Two jaws per gripper, 800 a year, slide 5 mm each in a T-slot. One design must serve both sides, turned over. Distances in mm run forward from the slot's floor, and up or down from its mid-plane.

- Slot: 46 wide across the gripper; ±7.99 high up to 5.5, then ±5.765 up to 14. Each jaw has one half of the height. Wanted play: 0.015 a face.
- Screw tips reach to 6.0 from the mid-plane, at 9 forward.
- A wedge between the jaws, 14 wide and 5 thick, reaches from -2 to 6 when closed and moves 5.96 forward to open them.
- Its lug on each face is 2.97 wide, 2 high, at 40 degrees to the travel, centred at 2.
- Fingers: two M4 screws, 8 apart, on the front.
- At 8 bar each jaw grips with 76 N, 20 ahead of its face; 150 N forward pull.

The grip force acts 40 mm ahead of the wedge's lug and tries to skew the jaw. So I give each jaw a tail as wide as the whole slot, 46 mm, but only half as high, and the two tails lie on each other. With 41 mm still guided when open, the skewing force is 76 x 40 / 41 = 74 N.

A hook along the tail's outer edge runs behind the slot's lip. At 150 N it bears with under 2 MPa. The finger block in front is 23 wide and 11.5 thick, with two M4 threads in its face and one more in its outer end.

The tail's inner face has a recess for the wedge and a 3 mm groove for the lug. On the outer side a relief, 0.2 deep and 5 wide, clears the screw tips by 0.45 and lets the grinding wheel run out.

Material is 16MnCr5: milled soft, the tail case-hardened, guide faces, recess and groove ground.

The model, in OpenSCAD:

```openscad
// Jaw. The right jaw, whose tail fills the lower half of the T-slot; turned over it is the left one.
// The slot's floor lies at y = -26 and forward is -y; z = 0 is the slot's mid-plane, and x = 0 the middle of its width.
// While it grips at 8 bar, the wedge presses it flat on the slot's lip and wall with about 56 N, which takes up the guide's play.

$fn = 96;
eps = 0.01;

LEAD_IN = 0.4;
EDGE = 0.3;
PITCH = 0.7;  // ISO metric coarse, M4
DRILL_POINT = 140;
JAW_STROKE = 5;
WEDGE_ANGLE = 40;  // the ramps' angle to the wedge's travel
HEAD_W = 46;
HEAD_FRONT = -40;
GUIDE_FLOOR = -26;
GUIDE_H = 16;
HARD_COAT = 0.025;  // on the slot's faces; half of it grows out of each face
KEEPER_W = 8.5;
JAW_FRONT = -48;
JAW_BACK = -38.5;
JAW_T = 11.5;
JAW_CHAMFER = 0.8;
// Play at each ground guide face, in the coated slot
SLIDE_PLAY = 0.015;  // forward and back
LIFT_PLAY = 0.015;   // across the jaw's thickness
JAW_GAP = 0.1;
HOOK_RELIEF_W = 5;
HOOK_RELIEF_R = 0.2;
FINGER_XS = [5.8, 13.8];
FINGER_Y = -43.2;
FINGER_THREAD = 4;
FINGER_SINK = 5;
FINGER_DEPTH = 6;
FINGER_END_DEPTH = 4.5;
WEDGE_REAR = -24;
WEDGE_L = 8;
WEDGE_W = 14;
WEDGE_T = 5;
LUG_Y = WEDGE_REAR - WEDGE_L / 2;
LUG_H = 2;
LUG_ROOM = 0.15;
RAMP_W = 3;
RAMP_CHAMFER = 0.3;
WEDGE_PLAY = 0.05;
WEDGE_ROOM = 0.5;
RECESS_R = 2;

RAMP_TURN = 90 - WEDGE_ANGLE;
KEEPER_TO = HEAD_FRONT + KEEPER_W;
HOOK_FROM = KEEPER_TO + SLIDE_PLAY;
HOOK_TO = GUIDE_FLOOR - SLIDE_PLAY;
HOOK_H = GUIDE_H / 2 - LIFT_PLAY - HARD_COAT / 2;
TAIL_FROM = JAW_BACK + JAW_GAP;
TAIL_FACE = -LIFT_PLAY / 2;
RECESS_XS = [-WEDGE_W / 2 - WEDGE_ROOM - JAW_STROKE, WEDGE_W / 2 + WEDGE_ROOM];
RECESS_FLOOR = WEDGE_T / 2 + WEDGE_PLAY;
RAMP_FLOOR = WEDGE_T / 2 + LUG_H + LUG_ROOM;

function point_length(d) = d / 2 / tan(DRILL_POINT / 2);

function arc(centre, r, from, to, steps = 24) =
    [for (i = [0 : steps])
        let (a = from + (to - from) * i / steps)
        centre + r * [cos(a), sin(a)]];

// The holes start at the origin and go along +z.
module drilled(d, depth) {
    rotate_extrude()
        polygon([[0, -eps], [d / 2, -eps], [d / 2, depth], [0, depth + point_length(d)]]);
}

module countersunk(d) {
    translate([0, 0, -eps])
        cylinder(h = d / 2 + eps, r1 = d / 2 + eps, r2 = 0);
}

module counterbored(d, depth) {
    translate([0, 0, -eps])
        cylinder(h = depth + eps, d = d);
}

module tapped(d, depth) {
    drilled(d - PITCH, depth + 2 * PITCH);
    counterbored(d, depth);
    countersunk(d + LEAD_IN);
}

// Side view, with y to the right and z up
module side() {
    polygon(concat(
        [[JAW_FRONT + EDGE, JAW_T / 2], [JAW_FRONT, JAW_T / 2 - EDGE],
         [JAW_FRONT, EDGE - JAW_T / 2], [JAW_FRONT + EDGE, -JAW_T / 2]],
        // Relief for the screw tips in the slot's lip, and for the grinding wheel at the hook's root
        arc([HOOK_FROM - HOOK_RELIEF_W + HOOK_RELIEF_R, -JAW_T / 2], HOOK_RELIEF_R, 180, 90),
        arc([HOOK_FROM - HOOK_RELIEF_R, -JAW_T / 2], HOOK_RELIEF_R, 90, 0),
        [[HOOK_FROM, -HOOK_H], [HOOK_TO - EDGE, -HOOK_H],
         [HOOK_TO, EDGE - HOOK_H], [HOOK_TO, TAIL_FACE],
         [JAW_BACK, TAIL_FACE], [JAW_BACK, JAW_T / 2]]
    ));
}

// Top view: the head fills only the right half, the tail the whole width
module plan() {
    polygon([
        [0, JAW_FRONT + EDGE], [EDGE + eps, JAW_FRONT - eps],
        [HEAD_W / 2 - JAW_CHAMFER - eps, JAW_FRONT - eps], [HEAD_W / 2, JAW_FRONT + JAW_CHAMFER],
        [HEAD_W / 2, GUIDE_FLOOR], [-HEAD_W / 2, GUIDE_FLOOR],
        [-HEAD_W / 2, TAIL_FROM], [0, TAIL_FROM]
    ]);
}

module body() {
    intersection() {
        rotate([90, 0, 90])
            linear_extrude(HEAD_W + 2, center = true)
                side();
        linear_extrude(2 * JAW_T, center = true)
            plan();
    }
}

// Room for the wedge, open to the front beside the head
module recess() {
    translate([0, 0, -RECESS_FLOOR])
        linear_extrude(RECESS_FLOOR)
            polygon(concat(
                [[RECESS_XS[0], GUIDE_FLOOR], [RECESS_XS[0], TAIL_FROM - eps],
                 [0, TAIL_FROM - eps], [0, TAIL_FROM]],
                arc([RECESS_XS[1] - RECESS_R, TAIL_FROM + RECESS_R], RECESS_R, 270, 360),
                [[RECESS_XS[1], GUIDE_FLOOR]]
            ));
}

// The ramp for the wedge's lug, with chamfered edges
module ramp() {
    translate([0, LUG_Y, 0])
        rotate([0, 0, RAMP_TURN])
            rotate([90, 0, 90])
                linear_extrude(HEAD_W, center = true) {
                    translate([-RAMP_W / 2, -RAMP_FLOOR])
                        square([RAMP_W, RAMP_FLOOR]);
                    for (side = [-1, 1])
                        translate([side * RAMP_W / 2, -RECESS_FLOOR])
                            circle(r = RAMP_CHAMFER, $fn = 4);
                }
}

difference() {
    body();
    recess();
    ramp();
    // Threads for the user's finger
    for (x = FINGER_XS)
        translate([x, JAW_FRONT, 0])
            rotate([-90, 0, 0]) {
                tapped(FINGER_THREAD, FINGER_DEPTH);
                countersunk(FINGER_SINK);
            }
    translate([HEAD_W / 2, FINGER_Y, 0])
        rotate([0, -90, 0])
            tapped(FINGER_THREAD, FINGER_END_DEPTH);
}
```
